This panel holds the camera's sockets in the side of a moving column. Datum: u runs back from the frame's mounting face, v up from the cover opening's lower edge. The opening spans u 3 to 45, v 0 to 121.

Centres and bodies, width×height: RJ45 (35.5, 106.3) 13.2×16; mini-DIN (15.8, 107) and (35.2, 63) 13×14; camera outlet (24, 88) 17×11; DIP switch (12.5, 58) 6×21; USB (16, 41) 14×6.4; HDMI on end (11.5, 13.5) 5.6×15; tally jack (11.5, 29.7) Ø5.6; BNC (36.8, 13) Ø12.7 with a 0.8 flat; four lamps (10.5 to 19.5, 73.5) 2.6×4. Clinch nuts for a plug holder need Ø4.2 at (25.3, 7.3) and (25.3, 19.7). All sockets but the BNC stand on one board, which the panel carries on four tapped M3 studs, Ø5 and 15 long, welded to its back at (41, 76), (37.5, 39), (9.5, 118) and (20.5, 26).

The frame offers M3 threads at v 67 and 95, 22.9 behind the panel's face, with room from v 57 to 105. A cover ledge backs the panel beyond u 44.8. Plugs push with 50 N. 2,000 yearly.

So many openings at this volume suit laser cutting: no punch tools, and a changed socket costs only a new file. I use 1.2 mm DC01 steel, painted black. The board's four studs are welded on before painting; they need no holes, and the program leaves them out.

The sheet runs from u 2.4 to 47 and v -1.5 to 123, so it overlaps the opening on every side and no gap shows. One bend forms the fixing: a flange from v 60 to 102, turned inward 27.4 mm against the frame, with two 3.4 mm holes. It holds one edge only. The far edge lies in front of the cover's ledge, so a plug pushed in near u 37 presses the sheet on the ledge instead of bending it about the flange.

Each socket has 0.2 mm of play all round, since most sockets stand on a common board and can't be shifted singly. The BNC hole keeps its flat, which stops the socket from turning as its nut is tightened. The four lamps share one window.

The part in FreeCAD (millimetres):

```python
"""Column panel, drawn where it stands in the column: the brief's u is -72.5 - x and its v is z - 73. The panel's face lies at y = -58.9, and +y points into the column."""

import math

import FreeCAD as App
import Part
from FreeCAD import Vector

PANEL_T, BEND_R = 1.2, 1.2
RETAINER_OFF = 7.6
RETAINER_SCREWS = [(-6.2, -6.2), (6.2, -6.2)]
SIDE_Y, SIDE_X, SIDE_Z = -58.9, -119.5, (71.5, 196)
SIDE_FLANGE_Z, SIDE_FLANGE_Y, SIDE_SCREWS = (133, 175), -31.5, [(-36, 140), (-36, 168)]
SERIAL_OUT, REMOTE, DC_OUT, ZOOM = (-108, 179.3), (-88.3, 180), (-96.5, 161), (-107.7, 136)
DIP, USB, TALLY_OUT, SDI_IN, HDMI_IN = (-85, 131), (-88.5, 114), (-84, 102.7), (-109.3, 86), (-84, 86.5)
VOLT_LAMPS = [(-92 + 3 * k, 146.5) for k in range(4)]
DECK_X = -66.5
PAD_H = 6
RJ45, MINI_DIN, HDMI, USB_A, DIP_BODY, OUTLET, VOLT_LAMP = (16, 13.2), (13, 14), (15, 5.6), (14, 6.4), (6, 21), (17, 11), (2.6, 4)
JACK_D = 5.6
BNC_D = 12.7
SOCKET_FLAT = 0.8
PLAY = 0.4
CLEAR = {2.5: 2.9, 3: 3.4, 4: 4.5, 5: 5.5}
CLINCH_HOLE = 4.2


def outline(corners):
    """A face through corners (u, v), or (u, v, radius) where the corner is rounded."""
    points = [Vector(c[0], c[1], 0) for c in corners]
    edges, ends = [], []
    for i, (u, v, *radius) in enumerate(corners):
        p = points[i]
        start = end = p
        if radius and radius[0] > 0:
            r = radius[0]
            a = (points[i - 1] - p).normalize()
            b = (points[(i + 1) % len(points)] - p).normalize()
            half = a.getAngle(b) / 2
            start = p + a * (r / math.tan(half))
            end = p + b * (r / math.tan(half))
            middle = p + (a + b).normalize() * (r / math.sin(half) - r)
            edges.append(Part.Arc(start, middle, end).toShape())
        ends.append((start, end))
    for i in range(len(ends)):
        edges.append(Part.LineSegment(ends[i - 1][1], ends[i][0]).toShape())
    return Part.Face(Part.Wire(Part.sortEdges(edges)[0]))


SIDE_RETAINER = (HDMI_IN[0] - RETAINER_OFF, HDMI_IN[1])
SIDE_RETAINER_SCREWS = [(SIDE_RETAINER[0] + v, SIDE_RETAINER[1] - u) for u, v in RETAINER_SCREWS]
BEND_OUT = BEND_R + PANEL_T
SIDE_EDGE = DECK_X - PAD_H - BEND_OUT
INWARD = Vector(0, 0, -PANEL_T)  # through the panel, while it lies in XY


def window(at, size):
    u, v = at
    w, h = (size[0] + PLAY) / 2, (size[1] + PLAY) / 2
    face = outline([(u - w, v - h, 0.3), (u + w, v - h, 0.3), (u + w, v + h, 0.3), (u - w, v + h, 0.3)])
    return face.extrude(INWARD)


def pierce(d, at):
    return Part.makeCylinder(d / 2, PANEL_T, Vector(at[0], at[1], -PANEL_T))


def d_hole(d, at):
    """Its flat keeps a round socket from turning."""
    r = (d + PLAY) / 2
    flat = r - SOCKET_FLAT
    half = math.sqrt(r**2 - flat**2)
    centre = Vector(at[0], at[1], 0)
    right, left = centre + Vector(half, flat, 0), centre + Vector(-half, flat, 0)
    round_side = Part.Arc(right, centre + Vector(0, -r, 0), left).toShape()
    flat_side = Part.LineSegment(left, right).toShape()
    return Part.Face(Part.Wire([round_side, flat_side])).extrude(INWARD)


def hdmi_face(grow=0.0):
    """The D shape of an HDMI type A shell."""
    w, h = HDMI[0] / 2 + grow, HDMI[1] / 2 + grow
    return outline([(-w, h, 0.4), (-w, 1.8 - h, 0.4), (2.2 - w, -h, 0.4), (w - 2.2, -h, 0.4), (w, 1.8 - h, 0.4), (w, h, 0.4)])


def elbow(t, r, a, b):
    """The section of a right-angle bend: its outer corner at the origin, legs a along +u and b along +v."""
    return [(0, 0, r + t), (a, 0), (a, t), (t, t, r), (t, b), (0, b)]


def column_panel():
    """In (x, z), as far as its flange's bend."""
    plate = outline([(SIDE_X, SIDE_Z[0], 2), (SIDE_EDGE, SIDE_Z[0], 1), (SIDE_EDGE, SIDE_Z[1], 1), (SIDE_X, SIDE_Z[1], 2)]).extrude(INWARD)
    holes = [window(SERIAL_OUT, RJ45[::-1])]
    for at, size in ((REMOTE, MINI_DIN), (ZOOM, MINI_DIN), (DC_OUT, OUTLET), (DIP, DIP_BODY), (USB, USB_A)):
        holes.append(window(at, size))
    holes.append(window(((VOLT_LAMPS[0][0] + VOLT_LAMPS[-1][0]) / 2, VOLT_LAMPS[0][1]), (VOLT_LAMPS[-1][0] - VOLT_LAMPS[0][0] + VOLT_LAMP[0], VOLT_LAMP[1])))
    hdmi_place = App.Placement(Vector(HDMI_IN[0], HDMI_IN[1], 0), App.Rotation(Vector(0, 0, 1), -90))
    holes.append(hdmi_face(PLAY / 2).transformed(hdmi_place.toMatrix()).extrude(INWARD))
    holes.append(pierce(JACK_D + PLAY, TALLY_OUT))
    holes.append(d_hole(BNC_D, SDI_IN))
    holes += [pierce(CLINCH_HOLE, at) for at in SIDE_RETAINER_SCREWS]
    return plate.cut(holes)


upright = App.Placement(Vector(0, SIDE_Y, 0), App.Rotation(Vector(1, 0, 0), 90))
panel = column_panel().transformed(upright.toMatrix())

section = App.Placement(Vector(DECK_X - PAD_H, SIDE_Y, SIDE_FLANGE_Z[0]), App.Rotation(Vector(0, 0, 1), 90))
flange = outline(elbow(PANEL_T, BEND_R, SIDE_FLANGE_Y - SIDE_Y, BEND_OUT + 0.5)).transformed(section.toMatrix())
flange = flange.extrude(Vector(0, 0, SIDE_FLANGE_Z[1] - SIDE_FLANGE_Z[0]))
panel = panel.fuse(flange).removeSplitter()

for y, z in SIDE_SCREWS:
    panel = panel.cut(Part.makeCylinder(CLEAR[3] / 2, PANEL_T, Vector(DECK_X - PAD_H - PANEL_T, y, z), Vector(1, 0, 0)))

result = panel
Part.show(result)
```
